We need a cross member low in the hull of a floating rover, to hold one end of an equipment shelf. It joins two lengthwise tubes of a welded 6061 frame, whose flat inner faces stand 387 mm apart. Heights are from the hull's underside: the floor's top is at 3 mm, and the member's top must be at 23 mm. Bilge water has to run freely beneath it.

Two M5 screws come down from above, 172 mm each side of the centre line. They reach 11.5 mm below the top face, and nobody can hold a nut underneath. Each presses a 10 mm spacer onto the member. The shelf end weighs 1.5 kg; allow 5 g for rough ground. We build two a year.

Strength hardly matters here. At 5 g each screw brings 37 N, only 21.5 mm from a welded end: 0.8 N m, or under 2 MPa in a small tube. Water and screw access decide the shape.

I saw 387 mm from 20 × 15 × 2 mm tube in 6061-T6, which welds to the neighbouring tubes. With its top at 23 mm its underside is at 8 mm, so 5 mm stays open above the floor. A 20 mm high tube would lie on the floor and dam the bilge.

The top wall has two 7 mm holes for M5 blind rivet nuts, set from above. The inside is 13 mm deep from the top face, so the screws stop 1.5 mm short of the lower wall. These holes are drilled once the frame is welded, so that they line up. Until then the weld closes the tube, so a 4 mm hole in one side lets the hot gas out.

The part in OpenSCAD (millimetres):

```openscad
// Shelf rail. The origin is the middle of the tube, on the hull's centre line and 15.5 mm above its underside; x runs across the hull, z up.

$fn = 96;

WIDTH = 430;
SKIN = 1.5;
TUBE = 20;  // frame section
TUBE_WALL = 2;
SIDE = WIDTH / 2;
FRAME_X = SIDE - SKIN - TUBE / 2;
LOW_RAIL = 15;  // the rail is 20 x 15 and stands clear of the floor: bilge water runs under it
WELD_VENT = 4;
WELD_VENT_AT = 100;
RIVET_NUT_HOLE = 7;
SHELF_X = 172;

top = [-SHELF_X, SHELF_X];

module box_section(w = TUBE, h = TUBE, wall = TUBE_WALL) {
    difference() {
        square([w, h], center = true);
        square([w - 2 * wall, h - 2 * wall], center = true);
    }
}

difference() {
    rotate([90, 0, 90])
        linear_extrude(2 * FRAME_X - TUBE, center = true)
            box_section(TUBE, LOW_RAIL);

    translate([WELD_VENT_AT, 0, 0])
        rotate([-90, 0, 0])
            cylinder(d = WELD_VENT, h = TUBE);

    for (x = top)
        translate([x, 0, 0])
            cylinder(d = RIVET_NUT_HOLE, h = TUBE);
}
```
